A pool robot looks ahead with infrared light at 850 nm and shows its state with small lamps. This window covers both and forms a watertight chamber with the housing behind it, down to 3 m. 20,000 a year.

Taking x forward, y left and z up from the ground, in mm: the housing's flat joint face is at x = 120. It has a 0.5 high melting ridge, and a lip 2.5 deep that stands 2.15 inside the window's outline. The front cover leaves an opening 0.25 larger all round than a trapezoid 152 wide at z = 148 and 178 wide at z = 180, with 11 corner radii. Ahead of x = 134 the cover is also cut away above the window, over y = ±76; there the window's top is the floor of the finger room under the handle. Nothing may stand ahead of x = 165.

A soft tube, 16 across at y = 0, z = 167, must be pressed by the window's inner face near x = 153. The lamps lie at z = 158, within y = ±25. The board should not be visible from outside.

Dark polycarbonate passes infrared, hides the board and welds to a housing of the same plastic. It is injection moulded between two polished halves, parted at the rim.

The window is a shallow tub that fills the trapezoid and curves back toward its ends and its top. Its walls are 2 thick, which leaves 0.15 to the housing's lip. The rim is flat and starts 0.5 ahead of the joint face, on the ridge, so that the ridge can melt and let the rim down.

At 3 m the water presses with 0.03 MPa. The bottom wall, the deepest, spans about 36 from the joint to the front: 0.75 × 0.03 × 36² / 2² = 7 MPa, which is little for polycarbonate.

Dark plastic also dims the lamps. A groove 50 long and 2.4 high, up to 0.9 deep, thins the wall in front of them to 1.3 in the middle and 1.6 at its ends, and marks where to look. At its lower edge 1.15 is left. Over the front's 28 of height that gives at most 0.75 × 0.03 × 28² / 1.15² = 13 MPa. The sides draft 1° toward the front.

The model, in build123d:

```python
"""Sensor window."""

import math
from functools import cache
from build123d import *

WINDOW_RINGS = [
    [(110, -118, 136), (134, -107, 136), (150, -88, 136), (156, -62, 136), (158, -30, 136), (158.5, 0, 136)],
    [(110, -114, 176), (128, -103, 176), (143, -86, 176), (150.5, -61, 176), (153.5, -30, 176), (154, 0, 176)],
    [(110, -106, 188), (122, -96, 188), (132, -81, 188), (138, -58, 188), (140, -29, 188), (141, 0, 188)],
]
WINDOW_OUTLINE = [(76, 148), (89, 180)]  # half of it, seen from the front
WINDOW_BACK_X = 120
WINDOW_WALL = 2
WELD_RIDGE = 0.5  # energy director under the window's rim, drawn before it melts
LAMP_Z = 158


def slope(degrees):
    return math.tan(math.radians(degrees))


def both_sides(half):
    """A U-shaped run of points from its right half."""
    return [Vector(*p) for p in half] + [Vector(p[0], -p[1], *p[2:]) for p in half[-2::-1]]


def stations(points):
    """Spline parameters that follow the distances between the points."""
    run = [0]
    for a, b in zip(points, points[1:]):
        run.append(run[-1] + math.sqrt((b - a).length))
    return run


def dome(rings, inset=0):
    """A body of ruled bands through rings, the first and last of them level; inset moves every band inward."""
    grid = [both_sides(ring) for ring in rings]
    knots, last, wires = stations(grid[1]), len(grid[0]) - 1, []
    hand = 1 if grid[0][last // 2].X > grid[0][0].X else -1
    for k, ring in enumerate(grid):
        moved = []
        for i, point in enumerate(ring):
            along = (ring[min(i + 1, last)] - point).normalized() if i == 0 else (point - ring[i - 1]).normalized()
            if 0 < i < last:
                along += (ring[i + 1] - point).normalized()
            normals = [along.cross(grid[j + 1][i] - grid[j][i]).normalized() * hand for j in (k - 1, k) if 0 <= j < len(grid) - 1]
            if len(normals) == 2:
                step = (normals[0] + normals[1]) / (1 + normals[0].dot(normals[1]))
            else:
                level = Vector(normals[0].X, normals[0].Y, 0)
                step = level / level.dot(level)
            moved.append(point - Vector(0 if i in (0, last) else step.X, step.Y, step.Z) * inset)
        wires.append(Wire([Edge.make_spline(moved, parameters=knots), Edge.make_line(moved[-1], moved[0])]))
    return Solid.make_loft(wires, ruled=True)


def shrunk(corners, inset):
    """A polygon with every side moved inward."""
    points = [Vector(*p) for p in corners]
    hand = math.copysign(1, sum(p.cross(q).Z for p, q in zip(points, points[1:] + points[:1])))
    normals = [Vector(0, 0, hand).cross(q - p).normalized() for p, q in zip(points, points[1:] + points[:1])]
    moved = [p + (normals[i - 1] + normals[i]) * (inset / (1 + normals[i - 1].dot(normals[i]))) for i, p in enumerate(points)]
    return [(p.X, p.Y) for p in moved]


def prism(axis, corners, a, b, radius=0, draft=0, inset=0):
    """A polygon drawn across an axis (X: y, z; Y: x, z; Z: x, y) and run from a to b along it; with draft it narrows toward b."""
    place = {"X": lambda u, v, w: (w, u, v), "Y": lambda u, v, w: (u, w, v), "Z": lambda u, v, w: (u, v, w)}[axis]

    def outline(at, step):
        face = Face(Wire.make_polygon([place(u, v, at) for u, v in shrunk(corners, step)]))
        return face.fillet_2d(max(radius - step, 0.3), face.vertices()) if radius else face

    if not draft:
        return Solid.extrude(outline(a, inset), place(0, 0, b - a))
    return Solid.make_loft([outline(a, inset).outer_wire(), outline(b, inset + abs(b - a) * slope(draft)).outer_wire()], ruled=True)


def oblong(u, v):
    """The corners of a rectangle between two values on each of its axes."""
    return [(u[0], v[0]), (u[1], v[0]), (u[1], v[1]), (u[0], v[1])]


def about(middle, size):
    return middle - size / 2, middle + size / 2


def mirrored(half):
    """A symmetric polygon (y, z) from its half."""
    return [*half, *((-y, z) for y, z in reversed(half))]


def window_outline(inset, x=(WINDOW_BACK_X + WELD_RIDGE, 170), draft=1):
    return prism("X", mirrored(WINDOW_OUTLINE), *x, radius=11, draft=draft, inset=inset)


@cache
def window_body(inset):
    with BuildPart() as body:
        add(window_outline(inset))
        add(dome(WINDOW_RINGS, inset), mode=Mode.INTERSECT)
    return body.part


with BuildPart() as window:
    add(window_body(0))
    add(window_body(WINDOW_WALL), mode=Mode.SUBTRACT)
    add(prism("X", oblong((-25, 25), about(LAMP_Z, 2.4)), 170, 155.3, radius=1), mode=Mode.SUBTRACT)  # slot over the status lamps

result = window.part
```
